The rubber tail fin of a robotic fish is gripped between a fixed metal cheek, 25 mm tall, and this loose piece, so that students can change it with hand tools. The fin's root is 6 mm thick and is squeezed to 5.4 mm by two M3 screws, 15 mm apart on an upright line; a solid web stands 6.5 mm ahead of that line. The fin's tip is 72.5 mm behind the screws and can be blocked with 14 N to either side, in pool water; 500 a year.

Rubber needs even pressure, so the piece is a plain stiff plate, laser-cut from 6061 aluminium and anodised. At 25 mm it is as tall as the cheek opposite. It is 11.8 mm wide, reaches 5.5 mm behind the screws and stays 0.2 mm clear of the web ahead, so that it seats on the rubber and not on metal.

Thickness follows from a blocked fin. 14 N at 72.5 mm is 1.0 N m, which the root passes on as a pair of forces about 8 mm apart, or some 130 N near the plate's rear edge. That bends it by 130 × 5.5 = 715 N mm across the screw line, where 18.2 mm of height is left. At 3 mm thick the stress is 26 MPa.

The corners have a 1 mm radius, to spare fingers and rubber.

CAD program (FreeCAD, mm):

```python
"""Fin clamp, laid flat: x runs aft from the tail's hinge, which is 27.5 mm ahead of the screws, and y is up."""

import FreeCAD as App
import Part
from FreeCAD import Vector

M3_CLEAR = 3.4
TONGUE_H, TONGUE_END, CHEEK_T = 25, 33, 3
FIN_ROOT_X = 21
CLAMP_PLAY = 0.2
FIN_SCREW_X, FIN_SCREW_Z = 27.5, (-7.5, 7.5)

clamp = Part.makeBox(TONGUE_END - FIN_ROOT_X - CLAMP_PLAY, TONGUE_H, CHEEK_T,
                     Vector(FIN_ROOT_X + CLAMP_PLAY, -TONGUE_H / 2, 0))
upright = [e for e in clamp.Edges if e.BoundBox.ZLength > CHEEK_T / 2]
clamp = clamp.makeFillet(1, upright)
for z in FIN_SCREW_Z:
    clamp = clamp.cut(Part.makeCylinder(M3_CLEAR / 2, CHEEK_T, Vector(FIN_SCREW_X, z, 0)))

result = clamp
Part.show(result)
```
